A desktop robot arm swings on a vertical axis. This part carries the arm, turns in a fixed column and takes the drive from a motor pinion.

Heights are from the column's top face, on the swing axis.

- Column: 12 mm outside. Its bore has a 0.4 mm chamfer at the mouth and is 8.3 mm down to -26.6, then 5.0 mm through a web to -27.8. Below the web a 6.2 mm recess takes a screw head.
- Pinion: 16 teeth, module 0.8, 20 degrees, 19.2 mm in front of the axis, from 0.1 to 6.1 high. The joint needs a 2:1 reduction, 0.15 mm backlash and 45 degrees of swing each way.
- Arm: its flat sole sits at 6.1. Under it a key, 14 mm long, runs crosswise 5 mm in front of the axis. It is 3.6 mm wide and 2.4 mm deep, with sides tapered 15 degrees.
- M3 x 8 thread-forming screws come down the axis through the arm's 1.6 mm sole, and up through the web.
- Loads: 0.35 N m from a stalled motor; 0.03 N m of tilt from the arm.
- Yearly need: 300.

Two to one on a 16-tooth pinion means a 32-tooth wheel. The joint swings only 90 degrees, so a half wheel of 17 teeth is enough. The plate is 6 mm thick and fills the height between column and arm.

The spindle is one piece with the gear, 8 mm in diameter with about 26 mm of running length. In an 8.3 mm bore it tilts about 0.7 degrees at most. Motor torque goes from the teeth through the key groove into the arm, so the spindle carries only bending: (29 N x 3 mm + 30 N mm) / 50 mm³ is about 2 MPa.

The groove is 2.8 mm deep for a 2.4 mm key. The tapered sides therefore touch before the bottom does, and the arm's screw pulls out the play.

The spindle ends in a 4.7 mm neck that stands 0.1 mm past the web. The lower screw tightens on the neck and leaves the gear free to turn.

It is PLA, printed solid on its top face, spindle up, so the nozzle traces both teeth and journal.

The model, in FreeCAD:

```python
"""Shoulder gear. Sector and spindle in one; the upper arm is screwed down on it.

z = 0 is the plate's underside, 0.1 mm above the column's top face; the pinion lies toward -y.
"""

import math

import FreeCAD as App
import Part
from FreeCAD import Vector

MODULE, PRESSURE_ANGLE, BACKLASH = 0.8, 20, 0.15
WHEEL_TEETH = 32
SECTOR_TEETH = 17  # half a wheel
GEAR_T = 6
FLOAT = 0.1  # end play at each face of a pivot
PUSH = 0.2  # on the length of the key's groove
LEAD_IN = 0.4
M3_PILOT = 2.5
M3_DEPTH = 7.6
WEB, END_GAP = 1.2, 0.3  # under the head of a pivot screw, and from there to the end of the journal
NECK_D, NECK_BORE = 4.7, 3.1  # each journal's neck stands through the web: the screw tightens on it and leaves the link free
NECK_H = END_GAP + WEB + FLOAT
COLUMN_H = 29.8
GEAR_Z = COLUMN_H + FLOAT
COLUMN_D = 12
SPINDLE_D = 8  # the shoulder gear's spindle runs in the whole height of the column
SOLE_RECESS = 2  # for the head of the screw that keeps it in
KEY_W, KEY_H, KEY_Y, KEY_TAPER = 3.6, 2.4, -5, 15  # the shoulder screw draws the upper arm's tapered key tight into the gear
ARM_W = 14


def polar(radius, degrees):
    return Vector(radius * math.cos(math.radians(degrees)), radius * math.sin(math.radians(degrees)), 0)


def root_radius(teeth):
    return MODULE * (teeth / 2 - 1.25)


def half_tooth(teeth, radius):
    """Half the angle that an involute tooth takes up at this radius, in degrees."""
    alpha, pitch_r = math.radians(PRESSURE_ANGLE), MODULE * teeth / 2
    roll = math.acos(min(1, pitch_r * math.cos(alpha) / radius))
    return math.degrees((math.pi * MODULE - BACKLASH) / 4 / pitch_r + math.tan(alpha) - alpha - math.tan(roll) + roll)


def gear_face(teeth, first, count):
    """A toothed wheel, or the sector that carries count teeth from the angle first on."""
    pitch_r, root_r = MODULE * teeth / 2, root_radius(teeth)
    radii = (root_r, pitch_r * math.cos(math.radians(PRESSURE_ANGLE)), pitch_r, pitch_r + MODULE)
    flanks = [[polar(r, first + k * 360 / teeth + side * half_tooth(teeth, r)) for r in radii] for k in range(count) for side in (-1, 1)]
    curves = []
    for k in range(count):
        rising, falling = flanks[2 * k], flanks[2 * k + 1]
        following = flanks[(2 * k + 2) % len(flanks)]
        curves += [
            Part.LineSegment(rising[0], rising[1]),
            Part.Arc(rising[1], rising[2], rising[3]),
            Part.LineSegment(rising[3], falling[3]),
            Part.Arc(falling[3], falling[2], falling[1]),
            Part.LineSegment(falling[1], falling[0]),
        ]
        if k == count - 1 and count < teeth:
            curves.append(Part.LineSegment(falling[0], following[0]))
        else:
            curves.append(Part.Arc(falling[0], polar(root_r, first + (k + 0.5) * 360 / teeth), following[0]))
    return Part.Face(Part.Wire([curve.toShape() for curve in curves]))


def pivot_pin(diameter, length):
    """A printed pin along z, with a lead-in."""
    pin = Part.makeCylinder(diameter / 2, length)
    return pin.makeChamfer(LEAD_IN, [e for e in pin.Edges if e.CenterOfMass.z > length - 0.001])


def journal(diameter, length):
    """A pivot that hangs from the seat of its screw at z = 0: first the neck, then the running face."""
    pin = pivot_pin(diameter, length - NECK_H).translated(Vector(0, 0, -length))
    neck = Part.makeCylinder(NECK_D / 2, NECK_H, Vector(0, 0, -NECK_H))
    return pin.fuse(neck)


def key_face(depth):
    """The end of the upper arm's key, and of its groove in the shoulder gear."""
    top = KEY_W / 2
    bottom = top - depth * math.tan(math.radians(KEY_TAPER))
    points = [
        Vector(0, KEY_Y - bottom, -depth),
        Vector(0, KEY_Y + bottom, -depth),
        Vector(0, KEY_Y + top, 0),
        Vector(0, KEY_Y - top, 0),
    ]
    return Part.Face(Part.makePolygon(points + points[:1]))


length = GEAR_Z - SOLE_RECESS + FLOAT
sector = gear_face(WHEEL_TEETH, 180, SECTOR_TEETH).extrude(Vector(0, 0, GEAR_T))
hub = Part.makeCylinder(COLUMN_D / 2, GEAR_T)
gear = sector.fuse(hub).removeSplitter()

root = Part.makeCone(SPINDLE_D / 2, SPINDLE_D / 2 + LEAD_IN, LEAD_IN, Vector(0, 0, -LEAD_IN))  # eases the spindle's root
gear = gear.fuse(root).removeSplitter()
spindle = journal(SPINDLE_D, length).rotated(Vector(0, 0, 0), Vector(1, 0, 0), 180).translated(Vector(0, 0, -length))
gear = gear.fuse(spindle).removeSplitter()

gear = gear.cut(Part.makeCylinder(NECK_BORE / 2, NECK_H, Vector(0, 0, -length)))
gear = gear.cut(Part.makeCylinder(M3_PILOT / 2, NECK_H + M3_DEPTH, Vector(0, 0, -length)))
gear = gear.cut(Part.makeCylinder(M3_PILOT / 2, M3_DEPTH, Vector(0, 0, GEAR_T - M3_DEPTH)))

groove_l = ARM_W + PUSH
groove = key_face(KEY_H + LEAD_IN).translated(Vector(-groove_l / 2, 0, GEAR_T)).extrude(Vector(groove_l, 0, 0))
gear = gear.cut(groove)

result = gear
Part.show(result)
```
